- The last rotating plate of a small planetary gearbox: it collects the push of three planets and turns the output shaft.
- Datum: the shaft's rear end, z = 0, forward positive.
- Shaft tail: 3.97 mm across with two flats 3.0 mm apart, z 0 to 2.4; chamfered 0.5 at its end. It must sit without play.
- Planet pins: three hardened rollers, 2.0 × 4.5 mm, on a 4.5 mm radius at 0°, 120° and 240°, with the shaft's flats at 0° and 180°. Planets run on them from z −0.1 to −2.1.
- A shim 8 mm across bears at z 2.4 when the shaft is pulled.
- It goes in through ring teeth 13.9 mm across the tips, and turns in a room of 13.8 mm.
- Stall torque 0.5 N m, so 37 N on each pin; 15 N along the shaft.
- Greased; 200,000 a year.

Everything here hangs on press fits, so the plate must stretch without cracking. It is metal injection moulded in case-hardening steel and left soft. The shaft's hole is then broached and the pin holes reamed, because moulding alone won't hold 0.02 mm of interference.

The plate is 13.2 mm across, which clears the ring's tips by 0.35 mm all round and leaves 1.1 mm of metal outside each pin. It fills the 2.4 mm up to the shim. Pins pressed flush with the front then stand 2.1 mm out of the rear, enough to reach through the planets.

Pin holes are 1.98 mm, and the shaft's hole is 0.02 under the tail on both sizes. If the press fit carried no torque, the two flats would bear 3 × 250 / (1.3² × 1.9) = 234 MPa at stall, counting only the 1.9 mm ahead of the chamfer. That is high for soft steel, and the 15 N pull rests on the press fit, so both need a test.

The part in CadQuery (millimetres):

```python
"""Output carrier."""

import cadquery as cq

MODULE = 0.3
SUN_TEETH = 12
PLANET_TEETH = 18
PLANETS = 3
ORBIT_R = MODULE * (SUN_TEETH + PLANET_TEETH) / 2
PIN_D = 2
CARRIER_D = 13.2
OUTPUT_T = 2.4
RUNNING, PRESS = 0.03, 0.02
PIN_HOLE = PIN_D - PRESS
SHAFT_D = 4
TAIL_FLATS = 3
JOURNAL_D = SHAFT_D - RUNNING


def flatted(d, over_flats, length, play=0):
    """A round bar with flats toward +x and -x, `play` larger on both sizes."""
    flats = cq.Workplane("XY").rect(over_flats + play, 2 * d).extrude(length)
    return cq.Workplane("XY").circle((d + play) / 2).extrude(length).intersect(flats)


under = PRESS
pin_hole = PIN_HOLE

carrier = (
    cq.Workplane("XY")
    .circle(CARRIER_D / 2)
    .extrude(OUTPUT_T)
    .cut(flatted(JOURNAL_D, TAIL_FLATS, OUTPUT_T, -under))
    .faces(">Z")
    .workplane(origin=(0, 0, OUTPUT_T))
    .polarArray(ORBIT_R, 0, 360, PLANETS)
    .hole(pin_hole)
)

result = carrier
```
